This is the knob with which a painter sets how much paint a spray gun gives. It screws into the rear of the gun and stops the needle's collar.

From the body's rear face:
- The body has an M10 x 1 thread, 13.4 mm deep.
- The collar is 8.45 mm across with a 6.4 mm pocket in its end. Shut, its end lies 11.7 mm inside the face. The knob must let it move back 3.2 mm at the widest normal setting, and nothing when screwed in.
- A spring of 6 mm outside diameter rests in that pocket, 20.7 mm inside the face. At the widest setting it must be 33.7 mm long, and the knob is its rear seat.
- A lock nut, 7 mm thick and 15.8 mm across, runs on the knob's thread and tightens against the face.

A hard squeeze of the trigger brings 460 N onto the knob. Gloved hands, paint mist, thinner. Yearly need: 20,000.

The front end has to lie 11.7 − 3.2 = 8.5 mm inside the body at the widest setting, and the spring's seat 33.7 − 20.7 = 13 mm outside. So the spring hole is 21.5 mm deep, and 6.4 mm wide for the 6 mm coil.

The M10 neck is 23 mm long. With the nut against the body 7.5 mm of it stays free, enough to screw the knob in by 3.2 mm and still slacken the nut.

The collar strikes the ring-shaped front end. Inside the collar's broken edge they touch from 6.4 to about 8 mm across. At 460 N that is 460/18 = 26 MPa, which brass bears easily, and the thread beside it takes the load into the body.

It is turned from C360 brass bar and nickel-plated against thinner and wear. An undercut ends the thread at the head. The head is 15.8 mm across like the nut, with 16 shallow flutes for gloves and a ring groove.

The part in CadQuery (millimetres):

```python
"""Fluid knob. z runs back from its front end, which lies 8.5 mm inside the body's rear face at the widest setting."""

import cadquery as cq


def stepped(start, *lands):
    """The profile (radius, z) of a turned piece, from lands (diameter, end, chamfer at its start, chamfer at its end)."""
    points = []
    for d, stop, first, last in lands:
        points += [(d / 2 - first, start), (d / 2, start + first), (d / 2, stop - last), (d / 2 - last, stop)]
        start = stop
    return list(dict.fromkeys((round(r, 3), round(z, 3)) for r, z in points))


def relief(thread, shoulder):
    """The undercut between a male thread and its shoulder."""
    d, pitch, start, end = thread
    near = min(start, end, key=lambda z: abs(z - shoulder))
    return (round(d - 1.4 * pitch, 1), *sorted([near, shoulder]))


LEAD = 0.7
FLUTE_D = 3.175
FINE = 1
KNOB_M = 10
KNOB_D = 15.8
KNOB_NECK = 23
KNOB_L = 32.5
KNOB = stepped(0, (KNOB_M, KNOB_NECK, LEAD, 0), (KNOB_D, KNOB_L, 0.5, 0.8))
KNOB_THREAD = (KNOB_M, FINE, 0, KNOB_NECK - 2)  # diameter, pitch, start, end
FLUTE_COUNT, FLUTE_DEPTH = 16, 0.4
KNOB_GROOVES = [relief(KNOB_THREAD, KNOB_NECK), (14.4, 27.5, 28.4)]  # diameter, start, end
HOLE_D, HOLE_DEPTH = 6.4, 21.5  # takes the needle spring


def revolved(profile):
    """The solid that a profile sweeps about z."""
    return cq.Workplane("XZ").polyline(profile).close().revolve(360, (0, 0, 0), (0, 1, 0))


knob = revolved([(0, 0), *KNOB, (0, KNOB_L)])

for d, start, stop in KNOB_GROOVES:
    knob = knob.cut(revolved([(d / 2, start), (30, start), (30, stop), (d / 2, stop)]))

knob = knob.cut(cq.Workplane("XY").circle(HOLE_D / 2).extrude(HOLE_DEPTH))

flutes = (
    cq.Workplane("XY", origin=(0, 0, KNOB_NECK))
    .polarArray(KNOB_D / 2 - FLUTE_DEPTH + FLUTE_D / 2, 0, 360, FLUTE_COUNT)
    .circle(FLUTE_D / 2)
    .extrude(KNOB_L - KNOB_NECK)
)

result = knob.cut(flutes)
```
